Water from a compressed-air filter collects in a bowl that users must see into and unscrew by hand. Depths count from the housing's ceiling: a 31.4 mm sealing bore to 3.8 mm, for a 28.5 x 1.5 mm O-ring, then an M34 x 1.5 thread from 4.8 to 13 mm. The filter hangs into the bowl: its vanes are 26.2 mm across at 3 to 6 mm, and below them it stays within 23.6 mm and ends at 39 mm. A guard sleeve with a 35.6 mm bore drops over the bowl from above; its lower edge lies at 74 mm, with two inward catches 34.2 mm apart and 1.2 mm high to snap in. In the floor sits a drain valve with a 3.5 mm stem. Its O-ring, about 7.3 mm across, seats at 78 to 79 mm, and its 5.4 mm spring stands at 86 mm. The drain knob, with a 10.5 mm mouth, turns on two fixed lugs 2 mm wide that end at 87 mm. It rises 1.5 mm as it opens, and the top of the hub inside it then stands at 94.5 mm. Load is 15 bar at up to 45 °C. 50,000 a year.

Clear polycarbonate, injection moulded, gives sight of the water and toughness under pressure. The wall is 3 mm at the bottom and thickens upward, with 1° of draft on the long core. At 15 bar the hoop stress inside is about 7 MPa. The thread carries 1.5 × 774 = 1,160 N over 8 mm.

The O-ring groove is the thin place, with 1.1 mm left behind it. It sits near the rim, where pressure above the ring also acts from outside.

A fluted grip, 41 mm across, sits below the sleeve, and a small barb above it holds the sleeve's catches.

The floor runs out into a 10.3 mm spout with a 6 mm bore, flared to 7.5 mm as the valve's seat. Three ribs in the bore carry the spring and let water pass between them. The two lugs stand beside the spout.

The part in CadQuery (millimetres):

```python
"""Filter bowl, upright. Its heights count from the top of the grip, 74 mm under the housing's ceiling.

CEILING, COLLAR_END, BOWL_Z and DRAIN_Z count from a level 19 mm above that ceiling.
"""

from math import radians, tan
import cadquery as cq

DRAFT, DEEP_DRAFT = 0.6, 1  # degrees
WALL = 2
PLAY = 0.2  # between mouldings
EDGE = 0.3
THREAD_START = 0.7
GLAND = 1.15
PORT_HEIGHT = 122
BOWL_THREAD = 34
CEILING = -19
COLLAR_END = -32
BOWL_SEAL_D = 31.4
BOWL_SEAL_AT = 2
BOWL_NOSE = 5
SEAL_GROOVE_W = 2
BOWL_Z, GRIP_R, GRIP_H, FLUTES, FLUTE_R, FLUTE_DEPTH = -93, 20.5, 12, 8, 22, 1
BOWL_BORE_R, BOWL_WALL, BOWL_FLOOR, BOWL_FLOOR_T = 13.5, 3, -4, 3.6
BOWL_H = CEILING - BOWL_Z
BARB_R = 17.5
CATCH_R = 17.1
CATCH_H = 1.2
WEB_TOP = 7
DRAIN_TRAVEL = 1.5
CAM_Z = 16
LUG_W = 2
LUG_R = 6.7
SPOUT_D = 10.3
DRAIN_BORE = 6
DRAIN_SEAT_D = 7.5
DRAIN_SEAT_H = 1.3
DRAIN_WELL = 8
SHUTTLE_STEM_D = 3.5
DRAIN_Z = -PORT_HEIGHT
SPOUT_END = DRAIN_Z + WEB_TOP + 2 * DRAIN_TRAVEL - BOWL_Z  # the lifted knob's hub stays clear of it


def lean(height, angle=DRAFT):
    """What the draft takes off a wall of this height."""
    return abs(height) * tan(radians(angle))


def revolved(profile):
    """Revolves (radius, height) points about the Z axis; a third number rounds that corner."""
    points = [point[:2] for point in profile]
    section = cq.Sketch().polygon(points + points[:1])
    for r, z, radius in (point for point in profile if len(point) == 3):
        section = section.vertices(cq.selectors.NearestToPointSelector((r, z, 0))).fillet(radius).reset()
    return cq.Workplane("XZ").placeSketch(section).revolve(360, (0, 0, 0), (0, 1, 0))


def grooved(d, root_d, middle, width):
    """The four corners of a groove, rising."""
    low, high = middle - width / 2, middle + width / 2
    return [(d / 2, low), (root_d / 2, low), (root_d / 2, high), (d / 2, high)]


def make_oil_bowl():
    r, nose, run_out = BOWL_THREAD / 2, (BOWL_SEAL_D - 0.3) / 2, COLLAR_END - BOWL_Z - 1
    bore, under, groove, barb = BOWL_BORE_R - lean(BOWL_H, DEEP_DRAFT), BOWL_FLOOR - BOWL_FLOOR_T, CATCH_R - PLAY, CATCH_H + PLAY
    bowl = revolved([(0, under), (8, under, 3), (13.8, -2.2, 2), (BARB_R - PLAY, -2.2, 1), (BARB_R, -GRIP_H), (GRIP_R - lean(GRIP_H), -GRIP_H, 0.5), (GRIP_R, 0),
                     (groove, 0), (groove, barb), (BARB_R, barb), (BARB_R, barb + EDGE), (groove, barb + 1.3), (bore + BOWL_WALL, barb + 2), (r - PLAY, run_out - 1), (r, run_out),
                     (r, BOWL_H - BOWL_NOSE), (nose, BOWL_H - BOWL_NOSE + THREAD_START), *grooved(2 * nose, BOWL_SEAL_D - 2 * GLAND, BOWL_H - BOWL_SEAL_AT, SEAL_GROOVE_W),
                     (nose, BOWL_H - EDGE), (nose - EDGE, BOWL_H), (BOWL_BORE_R, BOWL_H), (bore, 1.5, 6), (6.8, BOWL_FLOOR, 4), (0, BOWL_FLOOR)])
    flute = revolved([(0, -GRIP_H), (FLUTE_R + lean(GRIP_H), -GRIP_H), (FLUTE_R, -2.5), (FLUTE_R - 2, -0.5), (0, -0.5)]).val()
    flutes = (
        cq.Workplane("XY")
        .polarArray(GRIP_R - FLUTE_DEPTH + FLUTE_R, 180 / FLUTES, 360, FLUTES)
        .eachpoint(lambda place: flute.moved(place))
    )
    return bowl.cut(flutes)


lug, well, bore = DRAIN_Z + CAM_Z - BOWL_Z, BOWL_FLOOR - DRAIN_WELL, DRAIN_BORE / 2
root, seat = LUG_W / 2 + lean(BOWL_FLOOR - lug), BOWL_FLOOR - DRAIN_SEAT_H

spout = revolved([(0, SPOUT_END), (SPOUT_D / 2 - lean(SPOUT_END - BOWL_FLOOR), SPOUT_END), (SPOUT_D / 2, BOWL_FLOOR), (0, BOWL_FLOOR)])

# two lugs, on which the drain knob's cams ride
lugs = (
    cq.Workplane("XZ")
    .polyline([(EDGE, lug), (LUG_W / 2, lug + 0.4), (root, BOWL_FLOOR), (-root, BOWL_FLOOR), (-LUG_W / 2, lug + 0.4), (-EDGE, lug)])
    .close()
    .extrude(LUG_R, both=True)
)

drain = revolved([(0, SPOUT_END), (bore - lean(seat - SPOUT_END), SPOUT_END), (bore, seat), (DRAIN_SEAT_D / 2, BOWL_FLOOR), (0, BOWL_FLOOR)])

# ribs carry the spring; the water runs between them
ribs = (
    cq.Workplane("XY", origin=(0, 0, SPOUT_END))
    .polarArray(SHUTTLE_STEM_D / 2 + PLAY, 0, 360, 3)
    .rect(WALL, 1.2, centered=(False, True))
    .extrude(well - SPOUT_END, taper=DRAFT)
)

result = make_oil_bowl().union(spout).union(lugs).cut(drain).union(ribs)
```
